A hollow shaft in a robot's wrist carries a bevel pinion, and a second shaft turns inside it. Distances are measured back from the point where the bevel axes cross.

- Pinion: 32 mm bore from 77 to 99.5, keyed, with a 0.5 mm shim behind it.
- Two 32007 taper bearings (35 mm bore, 18 wide) at 108 to 126 and 190 to 208, preloaded by an M35 x 1.5 locknut at 100 to 108 against a loose spacer.
- Lip seal on 45 mm at 212 to 219.
- Driving tube: internal spline, 57 teeth, module 1, 25°, engaging from 242 to 258.
- Inner shaft: 20 mm, with a 30 mm seal at 235 to 242 and a 37 mm bearing at 246 to 255, held in your part.

Torque peaks at 63 N m, at 1,830 rpm in grease. 400 are needed yearly.

Seal, bearings, nut and pinion slide on from the pinion's end, so the diameters fall that way: 58.8 mm over the spline, 45 for the seal, 35.02 for the bearings, the M35 thread, then 32.02 for the pinion. The 45 mm step is also the rear bearing's shoulder, and it lies below the spline's roots, so the hob runs out freely.

The inner shaft needs a 21 mm bore, opened at the rear to 30 and 37 mm for its seal and bearing, with a circlip groove. That leaves a thin wall at the pinion. The usual 10 by 8 key for 32 mm would leave 0.5 mm under its seat; a 5 by 5 by 18 key leaves 2.5.

Torsion is only about 12 MPa there, so wear decides the material. I use heat-treated 42CrMo4 with spline and seal track induction-hardened. The seats are ground in one holding, because the bevel mesh depends on their being in line.

The model, in CadQuery:

```python
"""Pinion shaft. The bevel axes cross at z = 0, and z rises toward the pinion's end, so distances back from the crossing are negative."""

import math
import cadquery as cq


def polar(r, angle):
    return r * math.cos(math.radians(angle)), r * math.sin(math.radians(angle))


def shaft(start, *runs, edge=0.5, way=1):
    """A turned outline as (diameter, z) from runs of (diameter, end), chamfered at each outside corner."""
    points, z = [], start
    for k, (d, end) in enumerate(runs):
        rises = k == 0 or way * (d - runs[k - 1][0]) > 2 * edge
        falls = k == len(runs) - 1 or way * (d - runs[k + 1][0]) > 2 * edge
        points += [(d - 2 * way * edge, z), (d, z + edge)] if rises and edge else [(d, z)]
        points += [(d, end - edge), (d - 2 * way * edge, end)] if falls and edge else [(d, end)]
        z = end
    return points


def bore(start, *runs, edge=0.5):
    return shaft(start, *runs, edge=edge, way=-1)


PRESS = 0.04
PIN_THREAD_D = 35
SHAFT_BEARING_OUTSIDE, SHAFT_BEARING_WIDTH = 37, 9
SHAFT_SEAL_OUTSIDE, SHAFT_SEAL_WIDTH = 30, 7
BORE_CLIP_GROOVE, BORE_CLIP_WIDTH = 39, 1.5  # DIN 472
KEY_WIDTH, KEY_HEIGHT, KEY_LENGTH = 5, 5, 18
QUILL_BORE = 21
SPLINE_TEETH, SPLINE_START, SPLINE_END = 57, -258, -242
SPLINE_MODULE, SPLINE_BACKLASH = 1, 0.06
SPLINE_ANGLE = 25  # involute; 25 degrees in place of the usual 30, for the hob
SPLINE_MAJOR = SPLINE_MODULE * (SPLINE_TEETH + 1.8)
NECK_BEARING_BORE, NECK_BEARING_WIDTH = 35, 18
NECK_BEARING_X = (-208, -126)
LOCKNUT_T = 8
SLEEVE_END = NECK_BEARING_X[1] + NECK_BEARING_WIDTH
NECK_SEAL_BORE = 45
PINION_SEAT_D = 32
QUILL_END = -78
NECK_NUT_FACE = SLEEVE_END + LOCKNUT_T
NECK_BALL_X = -255
NECK_SEAL_X = -242

outer = shaft(
    SPLINE_START,
    (SPLINE_MAJOR, SPLINE_END),
    (NECK_SEAL_BORE, NECK_BEARING_X[0]),
    (NECK_BEARING_BORE + PRESS / 2, SLEEVE_END - 3),
    (PIN_THREAD_D, NECK_NUT_FACE - 0.5),
    (PINION_SEAT_D + PRESS / 2, QUILL_END),
)
inner = bore(
    SPLINE_START,
    (SHAFT_BEARING_OUTSIDE, NECK_BALL_X + SHAFT_BEARING_WIDTH),
    (SHAFT_SEAL_OUTSIDE, NECK_SEAL_X + SHAFT_SEAL_WIDTH),
    (QUILL_BORE, QUILL_END),
)


def tooth_gaps(teeth, z, length, module, angle, backlash):
    """Involute gaps, with a tooth on +x."""
    pitch = module * teeth / 2
    base, root, top = pitch * math.cos(math.radians(angle)), pitch - 1.25 * module, pitch + module + 0.05
    start = max(base, root + 0.3 * module)
    middle = 180 / teeth

    def involute(r):
        a = math.acos(min(base / r, 1))
        return math.tan(a) - a

    def half(r):
        return math.degrees((math.pi * module / 2 + backlash) / (2 * pitch) - involute(pitch) + involute(r))

    falling, rising = (
        [polar(r, middle + side * half(r)) for r in (start, (start + top) / 2, top)] for side in (-1, 1)
    )
    gap = (
        cq.Workplane("XY", origin=(0, 0, z))
        .moveTo(*falling[2])
        .threePointArc(falling[1], falling[0])
        .lineTo(*polar(root, middle - 0.7 * half(root)))
        .lineTo(*polar(root, middle + 0.7 * half(root)))
        .lineTo(*rising[0])
        .threePointArc(rising[1], rising[2])
        .close()
        .extrude(length)
        .val()
    )
    return cq.Workplane("XY").polarArray(0, 0, 360, teeth).eachpoint(lambda loc: gap.moved(loc))


piece = (
    cq.Workplane("XZ")
    .polyline([(d / 2, z) for d, z in outer + inner[::-1]])
    .close()
    .revolve(360, (0, 0, 0), (0, 1, 0))
)

# For a circlip that lies against a bearing's face
clip_width = BORE_CLIP_WIDTH + 0.1
clip_groove = (
    cq.Workplane("XY", origin=(0, 0, NECK_BALL_X - clip_width))
    .circle(BORE_CLIP_GROOVE / 2)
    .extrude(clip_width)
)

gaps = tooth_gaps(
    SPLINE_TEETH, SPLINE_START, SPLINE_END - SPLINE_START, SPLINE_MODULE, SPLINE_ANGLE, SPLINE_BACKLASH
)

keyway_top = PINION_SEAT_D / 2 + KEY_HEIGHT / 2 - 0.2  # DIN 6885
key_floor = keyway_top - 0.3 - KEY_HEIGHT
keyseat = (
    cq.Workplane("YZ", origin=(key_floor, 0, QUILL_END - 11))
    .slot2D(KEY_LENGTH, KEY_WIDTH, 90)
    .extrude(KEY_HEIGHT)
)

result = piece.cut(clip_groove).cut(gaps).cut(keyseat)
```
